This is the small gear on the motor that rolls the welding robot's forearm. All levels are from the motor's mounting face.

The shaft is 11 mm across and ends at 28 mm. Its key is 4 mm wide, stands 1.5 mm above the shaft and runs from 16 to 26 mm. The mating wheel has 35 teeth of module 1, 20° pressure angle, and lies at 8 to 18 mm on a centre distance of 30 mm.

The housing leaves a 30 mm bore up to 21 mm and a 25 mm bore from there to 27 mm. The motor's spigot fills the first 2.5 mm.

Peak torque is 2.1 N m in both directions, at up to 4,500 rpm, in grease. The gear must not creep along the shaft. 400 a year.

The centre distance fixes the tooth count: 2 × 30 − 35 = 25, so the pitch circle is 25 mm and the tips 27 mm, inside the 30 mm bore. Peak tooth force is 2.1 / 0.0125 = 168 N.

I turn the blank from 42CrMo4, hob it, induction harden the teeth and then grind the bore, so that the bore is finished after the heat. The teeth run from 7 to 19 mm, 1 mm past the wheel on each side.

Beyond them a 22 mm hub reaches to 26.5 mm. It is just smaller than the 22.5 mm root circle, so the hob runs out over it. The hub covers the key to its end and holds an M4 set screw opposite the keyway, which stops the gear from sliding. The key carries the torque. Between the keyway's corners and the tooth root there are still 11.25 − 7.57 = 3.7 mm of steel.

The part in build123d (millimetres):

```python
"""J4 motor pinion."""

import math
from collections import namedtuple
from build123d import *

STOCK = 3
LEAD_IN = 0.5
PITCH = {3: 0.5, 4: 0.7, 5: 0.8, 6: 1, 8: 1.25, 10: 1.5, 12: 1.75, 16: 2}
CUT = Mode.SUBTRACT
Facing = namedtuple("Facing", "side level u0 u1 v0 v1 wall", defaults=("v0",))  # open on all sides but the wall's
Pocket = namedtuple("Pocket", "side top level u0 u1 v0 v1 r", defaults=(10.5,))
Bore = namedtuple("Bore", "side top level d at fit", defaults=((0, 0), False))
Groove = namedtuple("Groove", "side top level d at", defaults=((0, 0),))  # in a bore
Holes = namedtuple("Holes", "side top spots d depth kind through pitch", defaults=("drill", True, 0))
Turned = namedtuple("Turned", "start outside bore grooves thread flares", defaults=((), (), None, (None, None)))  # (diameter, up to level) in turn
Gear = namedtuple("Gear", "module teeth start end backlash", defaults=(0.06,))
Key = namedtuple("Key", "length rise keyway")  # how far the key, and the hub's keyway, stand over the shaft
KEY_SIZES = {2: Key(14, 0.8, 1), 3: Key(10, 1.2, 1.4), 4: Key(10, 1.5, 1.8), 5: Key(28, 2, 2.3), 6: Key(28, 2.5, 2.8)}  # DIN 6885 A, by width


def tapped(side, top, spots, d, depth, through=False, pitch=0):
    return Holes(side, top, spots, d, depth, "tap", through, pitch or PITCH[d])


def keyway_top(shaft, width):
    return shaft / 2 + KEY_SIZES[width].keyway


def cut_keyway(shaft, width, start, end):
    block(0, keyway_top(shaft, width), -width / 2, width / 2, start, end, CUT)


def point(side, level, u=0, v=0):
    return Vector({"X": (level, u, v), "Y": (u, level, v), "Z": (u, v, level)}[side[-1]])


def sign(side):
    return -1 if side[0] == "-" else 1


def seat(side, level, u=0, v=0, turn=0):
    """A place on a face: z looks out of the face, x runs along u."""
    return Plane(point(side, level, u, v), point(side, 0, 1, 0), point(side, sign(side))).location * Rot(0, 0, turn)


def polar(r, angle, at=(0, 0)):
    return at[0] + r * math.cos(math.radians(angle)), at[1] + r * math.sin(math.radians(angle))


def oblong(u0, u1, v0, v1, r=0):
    return [(u0, v0, r), (u1, v0, r), (u1, v1, r), (u0, v1, r)]


def corner_ways(corners):
    """Each corner with its radius, and the ways in and out of it."""
    spots = [Vector(c[0], c[1]) for c in corners]
    for k, c in enumerate(corners):
        yield spots[k], c[2] if len(c) > 2 else 0, (spots[k] - spots[k - 1]).normalized(), (spots[(k + 1) % len(spots)] - spots[k]).normalized()


def outline(plane, corners):
    """The sketch of a polygon (u, v) or (u, v, corner radius)."""
    turns = []
    for p, r, a, b in corner_ways(corners):
        half = math.radians(a.get_angle(b)) / 2
        middle = p + (b - a).normalized() * (r / math.cos(half) - r) if r else p
        turns.append((p - a * r * math.tan(half), middle, p + b * r * math.tan(half)))
    with BuildSketch(plane) as sketch:
        with BuildLine():
            for before, turn in zip(turns[-1:] + turns, turns):
                if (turn[0] - before[2]).length > 1e-6:
                    Line(before[2], turn[0])
                if (turn[2] - turn[0]).length > 1e-6:
                    ThreePointArc(*turn)
        make_face()
    return sketch.sketch


def slab(axis, corners, start, end, draft=0, mode=Mode.ADD):
    """An outline extruded along an axis from one level to another."""
    way = point(axis, math.copysign(1, end - start))
    face = outline(Plane(point(axis, start), point(axis, 0, 1, 0), point(axis, -1 if axis == "Y" else 1)), corners).face()
    extrude(face if face.normal_at().dot(way) > 0 else -face, abs(end - start), taper=draft, mode=mode)


def block(x0, x1, y0, y1, z0, z1, mode=Mode.ADD):
    slab("Z", oblong(x0, x1, y0, y1), z0, z1, mode=mode)


def spun(axis, corners, at=(0, 0), mode=Mode.ADD):
    """A section (radius, level) revolved about an axis."""
    centre, across, along = point(axis, 0, *at), point(axis, 0, 1, 0), point(axis, 1)
    revolve(outline(Plane(centre, across, across.cross(along)), corners), Axis(centre, along), mode=mode)


def rod(axis, d, start, end, at=(0, 0), draft=0, mode=Mode.ADD):
    tip = d / 2 - abs(end - start) * math.tan(math.radians(draft))
    spun(axis, [(0, start), (d / 2, start), (tip, end), (0, end)], at, mode)


def hole_section(h):
    """Half the section of one hole, down from its mouth."""
    r = h.d / 2
    if h.kind == "sunk":
        return [(0, 0), (r, 0), (r, -h.depth), (0, -h.depth - 0.6 * r)]
    if h.through or h.kind == "flat":
        return [(0, 0), (r, 0), (r, -h.depth), (0, -h.depth)]
    if h.kind == "drill":
        return [(0, 0), (r, 0), (r, -h.depth), (0, -h.depth - r * math.tan(math.radians(20)))]
    core, deep = (r - h.pitch / 2, h.depth + 2.5 * h.pitch) if h.kind == "tap" else (r - 0.1, h.depth + 1)
    return [(0, 0), (r, 0), (r, -h.depth), (core, -h.depth), (core, -deep), (0, -deep - core * math.tan(math.radians(20)))]


def machine(cuts):
    """Cuts faces, pockets, bores and holes into the part that is being built."""
    for c in cuts:
        axis, out = c.side[-1], sign(c.side)
        if isinstance(c, Facing):
            slab(axis, oblong(c.u0, c.u1, c.v0, c.v1), c.level, c.level + out * 3 * STOCK, mode=CUT)
        elif isinstance(c, Pocket):
            slab(axis, oblong(c.u0, c.u1, c.v0, c.v1, c.r), c.level, c.top, mode=CUT)
        elif isinstance(c, Groove):
            rod(axis, c.d, c.top, c.level, c.at, mode=CUT)
        elif isinstance(c, Bore):
            mouth = [(c.d / 2, c.top - out * LEAD_IN), (c.d / 2 + LEAD_IN, c.top)] if c.fit else [(c.d / 2, c.top)]
            spun(axis, [(0, c.level), (c.d / 2, c.level), *mouth, (0, c.top)], c.at, CUT)
        else:
            hole = revolve(outline(Plane.XZ, hole_section(c)), Axis.Z, mode=Mode.PRIVATE)
            with Locations(*[seat(c.side, c.top, *spot) for spot in c.spots]):
                add(hole, mode=CUT)


def stepped(start, steps, outward):
    """The line (radius, level) along a stepped shaft or bore, with a lead-in on each edge that stands out."""
    line = []
    for k, (d, end) in enumerate(steps):
        for level, other, way in ((start, k - 1, 1), (end, k + 1, -1)):
            drop = outward * (d - steps[other][0]) / 2 if 0 <= other < len(steps) else 1
            edge = [(d / 2 - outward * LEAD_IN, level), (d / 2, level + way * LEAD_IN)][::way]
            line += edge if drop > LEAD_IN + 0.2 and end - start > 2 * LEAD_IN else [(d / 2, level)]
        start = end
    return line


def bore_line(t):
    """The line along a turned piece's bore. A bell mouth takes the place of an end's lead-in."""
    line = stepped(t.start, t.bore, -1)
    for flare, way in zip(t.flares, (1, -1)):
        if flare:
            (_, face), (r, _), angle = *line[:2], math.asin(flare.length / flare.radius)
            throat = face + way * flare.length
            line[:2] = [(r + flare.radius * (1 - math.cos(angle)), face), (r, throat - way * flare.radius * math.tan(angle / 2), flare.radius), (r, throat)]
        line.reverse()
    return line


def turn(t):
    """Revolves a turned piece about z."""
    inside = bore_line(t) or [(0, t.start), (0, t.outside[-1][1])]
    spun("Z", stepped(t.start, t.outside, 1) + inside[::-1])
    for d, start, end in t.grooves:
        spun("Z", oblong(d / 2, d, start, end), mode=CUT)


def tip_diameter(g):
    return g.module * (g.teeth + 2)


def half_tooth(module, teeth, r, backlash):
    """Half the angle that a 20 degree involute tooth takes up at a radius."""
    pitch, pressure = module * teeth / 2, math.radians(20)
    roll = math.acos(min(pitch * math.cos(pressure) / r, 1))
    return math.degrees((math.pi * module / 2 - backlash) / (2 * pitch) + math.tan(pressure) - pressure - math.tan(roll) + roll)


def cut_teeth(g):
    """Cuts the gaps of a spur gear; a tooth lies on +x."""
    pitch, gap = g.module * g.teeth / 2, 180 / g.teeth
    root, top = pitch - 1.25 * g.module, pitch + 1.2 * g.module
    foot = max(root, pitch * math.cos(math.radians(20)))
    flank = [(r, gap - half_tooth(g.module, g.teeth, r, g.backlash)) for r in (foot, pitch, top)]
    with BuildSketch(mode=Mode.PRIVATE) as one:
        with BuildLine():
            for hand in (1, -1):
                ThreePointArc(*[polar(r, hand * a) for r, a in flank])
            floor = [(root, flank[0][1]), (root, -flank[0][1])] if foot > root else []
            Polyline(*[polar(r, a) for r, a in (flank[0], *floor, (foot, -flank[0][1]))])
            Line(polar(*flank[2]), polar(top, -flank[2][1]))
        make_face()
    with BuildSketch(Plane.XY.offset(g.start)) as gaps:
        with PolarLocations(0, g.teeth, gap):
            add(one.sketch)
    extrude(gaps.sketch, g.end - g.start, dir=(0, 0, 1), mode=CUT)


Motor = namedtuple("Motor", "frame length spigot pcd screw flange shaft reach brake encoder key grams name")
SERVO = "AC servo motor 200 V {}, with 24 V spring brake {} N m and absolute encoder"
ROLL_MOTOR = Motor(60, 122, 50, 70, 5, 7, 11, 28, 34, 20, 4, 1700, SERVO.format("400 W, 1.27 N m, 6000 rpm", 1.3))
J4_PINION_TEETH = Gear(1, 25, 7, 19)
J4_PINION = Turned(7, [(tip_diameter(J4_PINION_TEETH), 19), (22, 26.5)], [(ROLL_MOTOR.shaft, 26.5)])
J4_PINION_CUTS = [tapped("-X", -11, [(0, 22.7)], 4, 6, True)]

with BuildPart() as gear:
    turn(J4_PINION)
    cut_teeth(J4_PINION_TEETH)
    cut_keyway(ROLL_MOTOR.shaft, ROLL_MOTOR.key, 0, ROLL_MOTOR.reach)
    machine(J4_PINION_CUTS)

result = gear.part
```
